This part ends the horizontal stroke of a sprue picker's carriage. It is moved along the beam by hand and clamped with one lever.

Datum: the beam's centreline at shaft height; y across, z up.
- Guide shaft: 20 mm, at y −76. Clamping must not press on it.
- Rail: web inside at y −111; top flange from y −98 outward, between z 24 and z 28.
- Clamp plate: 24 mm long, lying at z 28 from y −106 to y −80, on the flange and on this part. It must not turn. The lever's M6 stud goes down at y −93 and pulls 4.2 kN.
- Shock absorber: M14 x 1.5, along the beam at y −44, z 0. It takes about 350 N.
- Limit post: M6, along the beam at y −98, z −6, in the end away from the carriage (+x).
- 300 a year.

The lever should squeeze the rail's flange and leave the shaft alone. The block reaches under the flange with its top at z 23.9, and its bore is 20.3 mm. Eased, it rests on the shaft with 0.25 mm under the flange and slides. Clamped, it rises against the flange and is clear of the shaft by 0.05 mm.

About half of the 4.2 kN presses on the flange. Friction on both its faces holds 2 × 2.1 kN × 0.15 = 630 N, against the absorber's 350 N. But the absorber pushes 58 mm to the side of the flange's grip, which makes 350 N × 0.058 m = 20 N m, and friction on so small a face holds only about 4 N m. So the block turns by up to 0.7°, the bore's play of 0.3 mm over 24 mm, until the bore's ends bear on the shaft. That moves the absorber by about 0.7 mm. The shaft then takes the 20 N m, with about 0.85 kN at each end of the bore; this load comes from the absorber, not from clamping.

A heel from y −80 to y −87, level with the flange's top, carries the clamp plate's other edge. A fence 3 mm higher behind it keeps the plate from turning.

The block is 24 mm long, as long as the plate. The profile is the same all through, so it is milled from 6061 plate and then drilled and tapped. The heel and the step under the flange are milled from above, with the cutter's end, as a radius at the fence's foot would hold the clamp plate off the heel. It is left bright, as paint would wear off where it slides.

The part in CadQuery (millimetres):

```python
"""Rear stop."""

import cadquery as cq

COARSE = {3: 0.5, 4: 0.7, 5: 0.8, 6: 1, 8: 1.25, 10: 1.5, 12: 1.75, 16: 2}
ABSORBER_D = 14
RAIL_HALF = 28
RAIL_FLANGE = 4
RAIL_WEB = 111
RAIL_INNER = RAIL_HALF - RAIL_FLANGE
GUIDE_Y = 76
BRIDGE_T = 24
BRIDGE_HALF = 20
STOP_INNER = 32
LEVER_Y = 93
HEEL_Y = (80, 87)
CLAMP_Y, FENCE_Y = RAIL_WEB - 1.5, HEEL_Y[0] - 0.2
SLIDE_TOP, SLIDE_BORE = RAIL_INNER - 0.1, 20.3  # eased, the stop lies on the shaft, 0.25 under the flange; clamped, it is clear of the shaft
KICK_ABSORBER_Y = -44
LIMIT_AT = (-98, -6)


def tapped(d, depth):
    """A blind tapped hole down from the origin, ending in the drill's point."""
    small, deep = d - COARSE[d], depth + 3 * COARSE[d]
    return (
        cq.Workplane("XZ")
        .polyline([
            (0, 0), (d / 2, 0), (d / 2, -depth), (small / 2, -depth),
            (small / 2, -deep), (0, -deep - 0.3 * small),
        ])
        .close()
        .revolve(360, (0, 0), (0, 1))
    )


# The end of the block reaches under a rail's flange, with the heel and fence for its clamp plate.
stop = (
    cq.Workplane("YZ")
    .polyline([
        (-CLAMP_Y, -BRIDGE_HALF),
        (-CLAMP_Y, SLIDE_TOP),
        (-HEEL_Y[1], SLIDE_TOP),
        (-HEEL_Y[1], RAIL_HALF),
        (-FENCE_Y, RAIL_HALF),
        (-FENCE_Y, RAIL_HALF + 3),
        (-FENCE_Y + 3, RAIL_HALF + 3),
        (-FENCE_Y + 16, BRIDGE_HALF),
        (-STOP_INNER, BRIDGE_HALF),
        (-STOP_INNER, -BRIDGE_HALF),
    ])
    .close()
    .extrude(BRIDGE_T / 2, both=True)
)
stop = stop.edges("|X").edges(">Y").fillet(8)
stop = stop.edges("|X").edges("<Z").edges("<Y").fillet(3)
stop = (
    stop.edges("|X")
    .edges(cq.selectors.NearestToPointSelector((0, -FENCE_Y + 16, BRIDGE_HALF)))
    .fillet(10)
)

side = cq.Workplane("YZ", origin=(BRIDGE_T / 2, 0, 0))
stop = stop.copyWorkplane(side).pushPoints([(-GUIDE_Y, 0)]).hole(SLIDE_BORE)
stop = stop.copyWorkplane(side).pushPoints([(KICK_ABSORBER_Y, 0)]).hole(ABSORBER_D)

stop = stop.cut(tapped(6, 13).translate((0, -LEVER_Y, SLIDE_TOP)))
stop = stop.cut(
    tapped(6, 12).rotate((0, 0, 0), (0, 1, 0), 90).translate((BRIDGE_T / 2, *LIMIT_AT))
)

result = stop
```
